The robot's tool flange closes its last axis and carries the welding torch, 8 kg in all. Measure from the wrist centre along the axis, and angles from the tool's zero line.

Inner side: a hollow gear with a 54 mm recess from 173 and, at 177, the face of a bearing's inner ring, which the flange must clamp. The gear's own end face lies 0.03 mm further in. The gear has six M5 threads on a 66 mm circle, first at 15°, and a 6 mm pin at radius 33, 50°. The pin hole's place is held to 0.02 mm.

A lip seal for an 85 mm shaft runs on this part from 179 to 185, where the fixed housing ends. The housing's zero mark stands at 90°.

Outer side, at 200: an adapter 100 mm across with a 48 mm spigot, six M6 on an 82 mm circle, first at 30°, and a 6 mm pin at radius 41, 0°.

A 34 mm sleeve passes through. Peak torque 42 N m; dust and spatter. 400 a year.

Three diameters follow from the neighbours: a 53.96 mm spigot to centre in the gear, an 85 mm collar for the seal and a 100 mm disc for the adapter. The bore is 48 mm throughout and takes the adapter's spigot.

The spigot is 3.5 mm long and stops short of the recess's floor, so the shoulder at 177 bears on the bearing ring. The disc begins at 186, 1 mm clear of the housing.

A lip seal in welding dust wears a soft track, so I turn the part from tempered 42CrMo4, have the collar induction-hardened and then grind it. Tempering alone would leave it at some 32 HRC, and in dust a seal's track needs 55: the collar gets at least 55 HRC, some 1 mm deep, so that hard steel remains after grinding. The heat can warp the part a little, so the spigot, the bore, the shoulder at 177, the tool face and the pin holes are finished after it.

The M5 heads sink 7 mm into the tool face and end 2 mm below it, clear of the adapter. Peak torque puts only 42 / 0.033 / 6 = 212 N on each screw, which friction holds. The pin is there for angle. Its hole is reamed right through, so a pin that comes off the gear with the flange can be pushed out again. A shallow mark on the rim shows the zero position.

The part in build123d (millimetres):

```python
"""Tool flange."""

import math
from collections import defaultdict, namedtuple
from build123d import *

Bolts = namedtuple("Bolts", "size length way level spots grip")  # the heads bear at level and clamp grip mm
Bore = namedtuple("Bore", "way level spots d depth cored fit above", defaults=(0, False, 4))
Flat = namedtuple("Flat", "way level box cutter above turn", defaults=(4, 0))  # turn: degrees about the middle of the box
Holes = namedtuple("Holes", "way level spots d depth kind thread above", defaults=("drill", 0, 0))
Ring = namedtuple("Ring", "bore outside width")
PITCH = {3: 0.5, 4: 0.7, 5: 0.8, 6: 1, 8: 1.25, 10: 1.5, 12: 1.75, 16: 2}
TAP_DRILL = {3: 2.5, 4: 3.3, 5: 4.2, 6: 5, 8: 6.8, 10: 8.5, 12: 10.2, 16: 14}
CLEARANCE = {3: 3.4, 4: 4.5, 5: 5.5, 6: 6.6, 8: 9, 10: 11, 12: 13.5, 16: 18.5}
COUNTERBORE = {3: 6, 4: 8, 5: 10, 6: 11, 8: 15, 10: 18, 12: 20, 16: 36}


def sign(way):
    return -1 if way[0] == "-" else 1


def polar(radius, angle, centre=(0, 0)):
    return centre[0] + radius * math.cos(math.radians(angle)), centre[1] + radius * math.sin(math.radians(angle))


def circle(d, count, first=0, centre=(0, 0)):
    return [polar(d / 2, first + 360 * k / count, centre) for k in range(count)]


def rect(u0, v0, u1, v1, r=0):
    return [(u0, v0, r), (u1, v0, r), (u1, v1, r), (u0, v1, r)]


def clear(bolts, sunk=0, past=1):
    """Clearance holes for a set of screws, with a counterbore or spot face if the heads are sunk."""
    seats = [Holes(bolts.way, bolts.level, bolts.spots, COUNTERBORE[bolts.size], 0, "flat", 0, sunk)] if sunk else []
    return [*seats, Holes(bolts.way, bolts.level, bolts.spots, CLEARANCE[bolts.size], bolts.grip + past)]


def tapped(bolts, through=0):
    """The tapped holes that a set of screws goes into: blind, or through a wall of that thickness."""
    pitch = PITCH[bolts.size]
    thread = (through or bolts.length - bolts.grip) + 2 * pitch
    return Holes(bolts.way, bolts.level - sign(bolts.way) * bolts.grip, bolts.spots, bolts.size, thread + 2 * pitch, "tap", thread)


def dowelled(way, level, spots):
    return Holes(way, level, spots, DOWEL_D, DOWEL_LENGTH / 2 + 1, "ream")


def notch(way, level, at):
    """A zero mark: two of them stand opposite each other across a joint when its axis is at zero."""
    return Bore(way, level, [at], 4.5, 3, above=1)


def on_axis(bolts):
    """The same screws as a turned piece sees them, whose z is their axis."""
    return bolts._replace(way=bolts.way[0] + "Z")


WRIST = 200
DRAFT = 1.5
LEAD_IN = 0.5
SLIP = 0.04
NIP = 0.03  # what a stack of bearing rings and picked shims stands proud of the face that its screws draw on
DOWEL_D = 6
DOWEL_LENGTH = 16
CROSS_ROLLER = Ring(80, 96, 8)
WRIST_SEAL = Ring(85, 95, 6)
ROLLERS_AT = (78, 169)
CROWN_SEAT, FLANGE_SEAT = (at + CROSS_ROLLER.width for at in ROLLERS_AT)
FLANGE_FACE = 185
FLANGE_D, FLANGE_BORE = 100, 48
FLANGE_BOLTS, FLANGE_DOWEL = Bolts(5, 25, "+X", FLANGE_SEAT + 16, circle(66, 6, 15), 16 + NIP), [polar(33, 50)]
RING_BOLTS = Bolts(6, 10, "+X", WRIST + 3.5, circle(82, 6, 30), 3.5)
RING_DOWEL = [(41, 0)]


def spot(axis, level, u=0, v=0):
    return Vector({"X": (level, u, v), "Y": (u, level, v), "Z": (u, v, level)}[axis[-1]])


def face(way, level, u=0, v=0):
    """The plane at that level that looks that way; its x runs along u."""
    return Plane(spot(way, level, u, v), x_dir=spot(way, 0, 1, 0), z_dir=spot(way, sign(way)))


def sketch(corners, plane=Plane.XY):
    area = sum(a[0] * b[1] - a[1] * b[0] for a, b in zip(corners, corners[1:] + corners[:1]))
    with BuildSketch(plane) as drawn:
        Polygon(*(c[:2] for c in corners[::1 if area > 0 else -1]), align=None)
        for u, v, *r in corners:
            if r and r[0]:
                fillet(drawn.vertices().sort_by_distance((u, v, 0))[0], r[0])
    return drawn.sketch


def seen_from(way, corners):
    flip = face(way, 0).y_dir.dot(spot(way, 0, 0, 1))
    return [(u, v * flip, *r) for u, v, *r in corners]


def profile(corners):
    """Half a section, to revolve about z."""
    return sketch(corners, Plane.XZ)


def block(axis, start, end, corners, draft=DRAFT, edge=0):
    """An outline extruded from start to end with draft, its far edge rounded."""
    way = ("+" if end > start else "-") + axis
    with BuildPart() as part:
        extrude(sketch(seen_from(way, corners)), abs(end - start), dir=(0, 0, 1), taper=draft)
        if edge:
            fillet(part.edges().group_by(Axis.Z)[-1], edge)
    return face(way, start).location * part.part


def spun(axis, corners, centre=(0, 0), seam=0):
    with BuildPart() as part:
        revolve(profile(corners), Axis.Z)
    return face("+" + axis, 0, *centre).location * Rot(0, 0, seam) * part.part


def stepped(outside, inside=()):
    """The profile of a turned piece from its steps (diameter, from, to); every outer corner gets a lead-in."""
    start, end = outside[0][1], outside[-1][2]
    points = [(d / 2, z) for d, *span in outside for z in span] + [(d / 2, z) for d, *span in inside or [(0, start, end)] for z in span][::-1]
    corners = []
    for before, here, after in zip(points[-1:] + points, points, points[1:] + points[:1]):
        a, b = Vector(before) - Vector(here), Vector(after) - Vector(here)
        edge = LEAD_IN if min(a.length, b.length) > 1.2 else 0.3
        corners += [tuple(Vector(here) + side.normalized() * edge)[:2] for side in (a, b)] if here[0] and a.cross(b).Z < 0 else [here]
    return corners


def machine(cuts, turned=Location()):
    """Takes faces, bores and holes off the piece that is being built."""
    tools = defaultdict(list)
    for cut in cuts:
        if isinstance(cut, Flat):
            pocket = block(cut.way[1], cut.level, cut.level + sign(cut.way) * cut.above, rect(*cut.box, cut.cutter / 2), 0)
            tools[cut.way].append(turned * pocket.rotate(Axis(pocket.bounding_box().center(), spot(cut.way, 1)), cut.turn))
            continue
        r = cut.d / 2
        if isinstance(cut, Bore) and cut.fit:
            wall = [(r + LEAD_IN, cut.above), (r + LEAD_IN, 0), (r, -LEAD_IN), (r, -cut.depth)][not cut.above:]
        elif isinstance(cut, Holes) and cut.kind == "tap":
            wall = [(r, cut.above), (r, -cut.thread), (TAP_DRILL[cut.d] / 2, -cut.thread), (TAP_DRILL[cut.d] / 2, -cut.depth)]
        else:
            wall = [(r, cut.above), (r, -cut.depth)]
        drill_point = 0.3 * cut.d if isinstance(cut, Holes) and cut.kind == "pointed" else 0
        tool = spun("Z", [(0, cut.above), *wall, (0, -cut.depth - drill_point)])
        tools[cut.way] += [turned * face(cut.way, cut.level, *at).location * tool for at in cut.spots]
    for side in tools.values():
        add(side, mode=Mode.SUBTRACT)


# 42CrMo4, quenched and tempered; the seal's collar is induction-hardened to at least 55 HRC, 1 mm deep, and then ground
TOOL_FLANGE = [(54 - SLIP, 173.5, FLANGE_SEAT), (WRIST_SEAL.bore, FLANGE_SEAT, FLANGE_FACE + 1), (FLANGE_D, FLANGE_FACE + 1, WRIST)], [(FLANGE_BORE, 173.5, WRIST)]
TOOL_FLANGE_CUTS = [*clear(on_axis(FLANGE_BOLTS), 7), tapped(on_axis(RING_BOLTS)), dowelled("+Z", WRIST, RING_DOWEL),
                    Holes("+Z", WRIST, FLANGE_DOWEL, DOWEL_D, WRIST - FLANGE_SEAT + 2, "ream"), notch("+Y", FLANGE_D / 2, (0, FLANGE_FACE + 5))._replace(depth=1)]

with BuildPart() as part:
    revolve(profile(stepped(*TOOL_FLANGE)), Axis.Z)
    machine(TOOL_FLANGE_CUTS)

result = part.part
```
